The visible end of a robot's slide-in battery closes its case, keeps 2.15 kg of cells in at 50 g, and gives a carer's fingers a hold; 4,000 are needed a year. From the centre of the case's mouth, 79.2 × 119.5 mm outside with 2 mm walls, two release keys 24 mm wide sit 4 mm to one side, between 20 and 36 mm above and below the middle; they stand 14 mm out, slide 6.5 mm toward each other, and draw in 30 mm wide latch tongues that must stay free. A power button of 15.4 × 17.4 mm and a row of four lamps, 26 × 3.4 mm, show on the middle line, the cell holders end 12 mm inside the mouth behind 2 mm rubber pads, 96 mm long, and the robot's skin lies about 14 mm out.

Grip, keys and lamps all want one shaped front, so I mould it in ABS, paint it and glue it to the case. It is a shallow box, 16 mm deep with 2 mm walls, thicker along the lips, and a bevelled edge, and stands about 2 mm out of the robot's skin.

Round each key is a pocket 28 mm wide and 10 deep. Thumb and finger reach in, pinch the keys together and pull by the same grip. The slots in the pockets' floors are 25 mm wide and long enough for the 6.5 mm travel. On their own they don't close the case: at rest each leaves a hole of 25 × 6.5 mm on its key's side toward the middle, through which a coin or a hairpin gets to the cells. The key sweeps through that hole, so the face can't fill it. I therefore ask the keys' designer for a flange on each key, 1.5 mm thick, 27 mm wide and reaching 8 mm toward the middle, with its front 3.5 mm out from the case's mouth. There it lies 0.5 mm under the pocket's floor, and laps the hole by 1 mm at each side and 1.5 mm at the end. No battery may go out without it. The keys are glued to the tongues before the face goes on, so no flange has to pass a slot. The inside is cut back behind the tongues, so they can bend in.

Two lips reach into the case. They locate the face across its width, with 0.15 mm of play a side, and press on the rubber pads; along its height a gluing jig must line it up with the case. The lips run up to the front and make the long sides about 4.2 mm thick, so the mould must be gated near them and packed long, or those sides sink. At 50 g the cells push with about 1,050 N on two pads of 2 × 96 mm, or 2.7 MPa, which ABS bears easily. Button and lamps get plain openings with 0.3 mm or more of play.

The model, in FreeCAD:

```python
"""Battery face.

The origin is the middle of the robot's waist joint: X forward, Y to the robot's left and out of the case, Z up.
The centre of the case's mouth lies at (12, 86, 140.85)."""

import math
import FreeCAD as App
import Part
from FreeCAD import Vector

FAR = 600  # beyond any piece
BOTH = (1, -1)
DRAFT = 0.8  # degrees, on the finger pockets
TAPER = math.tan(math.radians(DRAFT))


def block(x0, x1, y0, y1, z0, z1):
    return Part.makeBox(x1 - x0, y1 - y0, z1 - z0, Vector(x0, y0, z0))


def outline(x0, x1, z0, z1, radius, y):
    """A rectangle with round corners, square to the Y axis."""
    r, m = radius, radius * (1 - math.sqrt(0.5))
    corners = [
        [(x0, z0 + r), (x0 + m, z0 + m), (x0 + r, z0)],
        [(x1 - r, z0), (x1 - m, z0 + m), (x1, z0 + r)],
        [(x1, z1 - r), (x1 - m, z1 - m), (x1 - r, z1)],
        [(x0 + r, z1), (x0 + m, z1 - m), (x0, z1 - r)],
    ]
    turns = [[Vector(a, y, b) for a, b in corner] for corner in corners]
    edges = []
    for turn, following in zip(turns, turns[1:] + turns[:1]):
        edges.append(Part.Arc(*turn).toShape())
        edges.append(Part.LineSegment(turn[2], following[0]).toShape())
    return Part.Wire(edges)


def prism(points, direction):
    return Part.Face(Part.makePolygon(points + points[:1])).extrude(direction)


def slab(x0, x1, z0, z1, radius, lo, hi):
    return Part.Face(outline(x0, x1, z0, z1, radius, lo)).extrude(Vector(0, hi - lo, 0))


def funnel(x0, x1, z0, z1, radius, wide, narrow, taper=TAPER):
    """A slab with draft, which has these sizes at its wide end."""
    k = taper * abs(narrow - wide)
    return Part.makeLoft([outline(x0, x1, z0, z1, radius, wide),
                          outline(x0 + k, x1 - k, z0 + k, z1 - k, radius, narrow)], True, True)


BAY = (-32, 56, 77, 205)  # the battery bay's tube: x0, x1, z0, z1
BAY_WALL = 4
LATCH_X = 16
BATTERY_Y, BATTERY_WALL, BATTERY_PLAY = (-80, 102), 2, 0.4
BATTERY = (BAY[0] + BAY_WALL + BATTERY_PLAY, BAY[1] - BAY_WALL - BATTERY_PLAY, BAY[2] + BAY_WALL + 0.1, BAY[3] - BAY_WALL - BATTERY_PLAY)
BATTERY_MIDDLE = ((BATTERY[0] + BATTERY[1]) / 2, (BATTERY[2] + BATTERY[3]) / 2)
BATTERY_LID = 86  # y of the joint between case and face
BATTERY_TAPER = 0.0095
TONGUE_WIDTH = 30
HOLDER_END, PACK_PAD = 74, (2, 96, 2.4, 2)  # y where the cells' holders end; width, length, free and fitted thickness of the pads behind them
KEY, KEY_TRAVEL = (24, 20, 36), 6.5  # a release key's width, and its edges from the battery's middle


def pad_edges(side):
    """x of the edges of the pad behind a holder."""
    outer = BATTERY[1] - BATTERY_MIDDLE[0] - BATTERY_WALL - 0.25
    return BATTERY_MIDDLE[0] + side * (outer - PACK_PAD[0]), BATTERY_MIDDLE[0] + side * outer


def battery_face_body(wall=0.0):
    """A drafted box with a bevelled front."""
    x0, x1, z0, z1 = BATTERY
    front = BATTERY_Y[1] - wall
    lean = wall + BATTERY_TAPER * (front - BATTERY_LID)
    return Part.makeLoft([outline(x0 + k, x1 - k, z0 + k, z1 - k, 4 - k, y)
                          for y, k in ((BATTERY_LID, wall), (front - 1, lean), (front, lean + 1))], True, True)


def finger_pockets(more=0.0):
    z = BATTERY_MIDDLE[1]
    pockets = []
    for s in BOTH:
        low, high = sorted((z + s * (KEY[1] - KEY_TRAVEL - 0.7 - more), z + s * (48 + more)))
        pockets.append(funnel(LATCH_X - 14 - more, LATCH_X + 14 + more, low, high, 3 + more,
                              BATTERY_Y[1] + (-1 if more > 1 else 1), BATTERY_LID + 6 - more))
    return pockets


z0, z1 = BATTERY[2:]
x, z = BATTERY_MIDDLE
front, stop = BATTERY_Y[1], HOLDER_END + PACK_PAD[3]
floor = front - BATTERY_WALL  # y of the inside of the front

face = battery_face_body().cut(battery_face_body(BATTERY_WALL))
face = face.fuse(finger_pockets(BATTERY_WALL)).removeSplitter()

# the feet of the finger pockets' walls
feet = [e for e in face.Edges
        if abs(e.CenterOfMass.y - floor) < 1e-3
        and abs(e.CenterOfMass.x - LATCH_X) < 17
        and abs(e.CenterOfMass.z - z) < 51]
face = face.makeFillet(BATTERY_WALL / 2, feet)

# a lip that laps the case, and stops the cells
lips = []
for s in BOTH:
    inner, outer = pad_edges(s)
    lip = prism([Vector(a, b, z0) for a, b in (
        (inner + s * 0.1, stop), (outer, stop), (outer + s * 0.1, BATTERY_LID),
        (outer + s, BATTERY_LID), (outer + s, front - 1), (inner - s * 0.15, front - 1))], Vector(0, 0, z1 - z0))
    ends = prism([Vector(-FAR, a, b) for a, b in (
        (stop, z0 + 9), (front, z0 + 8), (front, z1 - 8), (stop, z1 - 9))], Vector(2 * FAR, 0, 0))
    lips.append(lip.common(ends))
face = face.fuse(lips).removeSplitter()

# the long feet of the lips
feet = [e for e in face.Edges if abs(e.CenterOfMass.y - floor) < 1e-3 and e.Length > 100]
face = face.makeFillet(BATTERY_WALL / 2, feet)

face = face.cut(finger_pockets())
for s in BOTH:  # open toward the middle until the keys get their flanges
    low, high = sorted((z + s * (KEY[1] - KEY_TRAVEL), z + s * (KEY[2] + 0.5)))
    face = face.cut(slab(LATCH_X - KEY[0] / 2 - 0.5, LATCH_X + KEY[0] / 2 + 0.5, low, high, 2, 0, FAR))
face = face.cut([
    block(x - 10, x + 18, 0, FAR, z - 2, z + 2),
    slab(x - 31, x - 15, z - 9, z + 9, 3, 0, FAR),
    block(LATCH_X - TONGUE_WIDTH / 2 - 2, LATCH_X + TONGUE_WIDTH / 2 + 2, 0, BATTERY_LID + 1, -FAR, FAR),
])

result = face.removeSplitter()
Part.show(result)
```
